A steel pallet for sheet metal has five parallel tubes, 120 mm wide, 60 mm high and 3,080 mm long, at 330 mm pitch, and this part ties their ends together and slides along a guide. The guides at the pallet's two ends stand 3,120 mm apart, and about 5 mm of play is wanted at each. When the pallet crosses from cart to station, its leading tube hangs free with up to 5.9 kN on it, held only through the parts at its two ends. Pallets are handled indoors, and 24 of these parts are needed a year.

Between tubes and guide there is 20 at each end; a plate 15 thick uses it and leaves the 5 of play.

The free leading tube decides the strength. Each plate holds half of 5.9 kN, 270 out from the next tube's edge: 0.8 kN m. Standing on edge, 60 x 15, it has 9,000 mm³ and sees 88 MPa. S355 leaves reserve for rough handling.

The plate is as high as the tubes, so it closes them without rising above the sheet's bed, and 1,440 long, flush with the outer tubes. That makes one smooth sliding face. It is sawn from flat bar, welded on and painted.

The model, in CadQuery:

```python
"""Pallet end plate."""

import cadquery as cq

LOAD_BEAM = (120, 60, 4)
LOAD_BEAM_PITCH = 330
PALLET_HALF = 2 * LOAD_BEAM_PITCH + LOAD_BEAM[0] / 2
END_PLATE_T = 15  # the two plates carry the leading beam between deck and station

length = 2 * PALLET_HALF
w = END_PLATE_T
h = LOAD_BEAM[1]

result = cq.Workplane("XY").box(length, w, h)
```
